- Closes the rear of a small underwater crawler's hull and takes the pull of its towing eyes.
- Datum: y from the centre line, z up from the ground.
- Hull walls: their rear edges butt on the plate at y ±170 to ±175, z 205 to 338.
- A 120 mm slurry hose passes through on the centre line. Its axis is at z 256 with the head level, and it moves up and down with the head. It enters from above at assembly and slides on a rubber edge strip about 4 mm thick.
- Two M12 towing eyes at y ±140, z 235. Dragging the dead robot up a ramp puts 1.5 kN on each, straight to the rear.
- Rear cover: two M6 screws at y ±130, z 326, from behind into weld nuts on the plate's front face.
- Stands in water. Yearly need: 40.

The hose decides the shape. A closed hole would have to be threaded over the hose's end, so I leave the opening free at the top: 160 mm wide, with a half-round bottom at z 178. With the edge strip in, 16 mm remains on each side of the hose.

That leaves two legs 95 mm wide. To tie them together, the plate runs down to z 140 under the opening, a bridge 38 mm deep at the middle.

It is flat 5 mm S235, laser cut and welded to the hull walls. The eyes sit only 30 mm from those walls. With 1.5 kN the bending moment is 45 N m; spread over about 90 mm of plate it gives 120 MPa, about half of yield. The two M6 holes are drilled in a jig, so that the cover fits.

The part in CadQuery (millimetres):

```python
"""Tail plate."""

import cadquery as cq

SIDES = (-1, 1)  # left, right
CLEAR = {3: 3.4, 4: 4.5, 5: 5.5, 6: 6.6, 8: 9, 10: 11, 12: 13.5, 16: 18}  # clearance holes

HULL_IN, HULL_T, HULL_TOP, HULL_LOW, HULL_END = 170, 5, 338, 205, 770
HULL_OUT = HULL_IN + HULL_T
TAIL_LOW, TAIL_EYES, TAIL_SCREWS = 140, (140, 235), (130, 326)
TAIL_GAP, TAIL_GAP_LOW = 160, 178  # the slurry hose moves up and down in this gap: its width and bottom

r = TAIL_GAP / 2

plate = (
    cq.Workplane("YZ", origin=(HULL_END, 0, 0))
    .moveTo(-HULL_OUT, HULL_TOP)
    .lineTo(-HULL_OUT, HULL_LOW)
    .lineTo(-80, TAIL_LOW)
    .lineTo(80, TAIL_LOW)
    .lineTo(HULL_OUT, HULL_LOW)
    .lineTo(HULL_OUT, HULL_TOP)
    # The tail plate's opening, seen from behind; it is open at the top.
    .lineTo(r, HULL_TOP)
    .lineTo(r, TAIL_GAP_LOW + r)
    .threePointArc((0, TAIL_GAP_LOW), (-r, TAIL_GAP_LOW + r))
    .lineTo(-r, HULL_TOP)
    .close()
    .pushPoints([(s * TAIL_EYES[0], TAIL_EYES[1]) for s in SIDES])
    .circle(CLEAR[12] / 2)
    .pushPoints([(s * TAIL_SCREWS[0], TAIL_SCREWS[1]) for s in SIDES])
    .circle(CLEAR[6] / 2)
    .extrude(HULL_T)
)

result = plate
```
